This piece seats the end of a guide rail and gear rack on a steel beam. Measure x from the bed's middle, y from its centreline and z from the beam's top. It runs from x = 800 to 2,000; the beam spans y = 320 to 420, and both seats are at z = 13.

The 34 mm rail is centred on y = 360, with M8 screws every 80 from x = 840 to 1,880 and 10 mm side pins at y = 338 every 200 from 900. The rack's back is at y = 280; its M8 screws are at y = 271, every 100 from x = 870 to 1,470, with an 8 mm dowel at 1,120. A plain bar goes on in its line, with M8 screws at 1,600, 1,760 and 1,920. An end stop needs a 16 mm dowel at (1,975, 370) and M10 screws at (1,941, 357 and 383). The rail brings 37 kN down or, when the load tips the other way, 19 kN up, and the stop's dowel 15 kN lengthwise; the pinion never comes this far. Quantity: 40 a year.

Rail and rack must stay parallel, so one piece carries both seats. It is S235 flat bar, 140 x 16 mm, welded to the beam and reaching 60 mm past it to get under the rack.

After welding, 3 mm is milled off the two seats. A ridge from y = 280 to 331 is left standing, and its wall is the shoulder for the rack's back. Seats and shoulder are ground in one setting, which makes them parallel.

A relief 2.8 wide and 0.8 deep at the shoulder's foot gives the grinding wheel room and keeps the rack's edge out of the corner. The finished 13 mm gives each M8 screw 1.6 diameters of thread. It also holds the stop's dowel over 12 mm, where 15 kN presses at 78 MPa against a yield of 235. Holes are made after welding, so they follow the finished bed.

The part in CadQuery (millimetres):

```python
"""Fourth rack pad. Origin: the middle of its underside, which lies on the beam's top at x = 1,400 and y = 330 of the bed."""

import cadquery as cq

DOWEL_D = 10
PRESSED = {8: 7.98, 10: 9.98, 16: 15.98}  # reamed seats that grip an m6 dowel
BED_L = 4000
BEAM_Y = 370
SEAT_STOCK = 3  # comes off both seats, once the bed is welded, stress relieved and straightened to within 2
PAD_BAR = 16
PAD_OUT = 400
RACK_PAD_W = 140
PAD_T, RAIL_SEAT_Y = PAD_BAR - SEAT_STOCK, 331
RELIEF_W, RELIEF_DEEP = 2.8, 0.8  # at the foot of a ground shoulder
PAD_ENDS = (-BED_L / 2, -800, 0, 800, BED_L / 2)
PAD_SPANS = list(zip(PAD_ENDS, PAD_ENDS[1:]))
RAIL_L = 3840
RAIL_W = 34
RAIL_Y = 360
RAIL_PITCH = 80
RAIL_XS = [(k + 0.5) * RAIL_PITCH - RAIL_L / 2 for k in range(RAIL_L // RAIL_PITCH)]
DATUM_XS = [(k + 0.5) * 200 for k in range(-10, 10)]  # the reference rail lies against this row of pins
DATUM_Y = RAIL_Y - (RAIL_W + DOWEL_D) / 2
STOP_L = 75
STOP_X = BED_L / 2 - STOP_L
STOP_SCREWS = [(16, -13), (16, 13)]
STOP_DOWEL = (16, 30)
STOP_DOWEL_X = 50
STOP_DOWELS = [(e * (STOP_X + STOP_DOWEL_X), BEAM_Y) for e in (1, -1)]
RACK_BACK = 26
RACK_Y = 254
RACK_L, RACK_X0 = 700, -1980
RACK_XS = [RACK_X0 + k * RACK_L for k in range(5)]
RACK_HOLE_Y, RACK_HOLE_PITCH, RACK_DOWEL_X, RACK_DOWEL = 17, 100, 300, (8, 40)
RACK_HOLE_XS = [(k + 0.5) * RACK_HOLE_PITCH for k in range(RACK_L // RACK_HOLE_PITCH)]
END_BAR_X = RACK_XS[-1] + RACK_L
END_BAR_SCREW_XS = (80, 240, 400)
SIDES = (1, -1)
ON_FLOOR = (True, True, False)


def middle(span):
    return (span[0] + span[1]) / 2


def shoulder(pad, length, ys, z):
    """The stock that stays standing between two values of y on a seat at z, with a relief along its -y wall."""
    ridge = cq.Workplane("XY", origin=(0, middle(ys), z)).box(length, ys[1] - ys[0], SEAT_STOCK, centered=ON_FLOOR)
    relief = cq.Workplane("XY", origin=(0, ys[0] - RELIEF_W / 2, z)).rect(length, RELIEF_W).extrude(-RELIEF_DEEP)
    return pad.union(ridge).cut(relief)


RACK_SCREWS = [(x0 + x, RACK_Y + RACK_HOLE_Y) for x0 in RACK_XS for x in RACK_HOLE_XS]
RACK_DOWELS = [(x0 + RACK_DOWEL_X, RACK_Y + RACK_HOLE_Y) for x0 in RACK_XS]
END_BAR_SCREWS = [(END_BAR_X + x, RACK_Y + RACK_HOLE_Y) for x in END_BAR_SCREW_XS]
RACK_PAD_Y = PAD_OUT - RACK_PAD_W / 2
RIDGE = (RACK_Y + RACK_BACK - RACK_PAD_Y, RAIL_SEAT_Y - RACK_PAD_Y)
RAIL_PAD_HOLES = [(8, [(x, RAIL_Y) for x in RAIL_XS]), (PRESSED[STOP_DOWEL[0]], STOP_DOWELS),
                  (10, [(s * (STOP_X + x), BEAM_Y + y) for s in SIDES for x, y in STOP_SCREWS])]
RACK_PAD_HOLES = [*RAIL_PAD_HOLES, (PRESSED[DOWEL_D], [(x, DATUM_Y) for x in DATUM_XS]), (8, RACK_SCREWS + END_BAR_SCREWS),
                  (PRESSED[RACK_DOWEL[0]], RACK_DOWELS)]


def pad_length(span, width, y0, pattern):
    """One length of a pad whose middle lies at y0, with the holes that fall into it."""
    pad = cq.Workplane("XY").box(span[1] - span[0], width, PAD_T, centered=ON_FLOOR)
    for d, spots in pattern:
        inside = [(x, y) for x, y in spots if span[0] < x < span[1]]
        if inside:
            bed = cq.Workplane("XY", origin=(-middle(span), -y0, 0))
            pad = pad.cut(bed.pushPoints(inside).circle(d / 2).extrude(PAD_T))
    return pad


span = PAD_SPANS[3]

pad = pad_length(span, RACK_PAD_W, RACK_PAD_Y, RACK_PAD_HOLES)
result = shoulder(pad, span[1] - span[0], RIDGE, PAD_T)
```
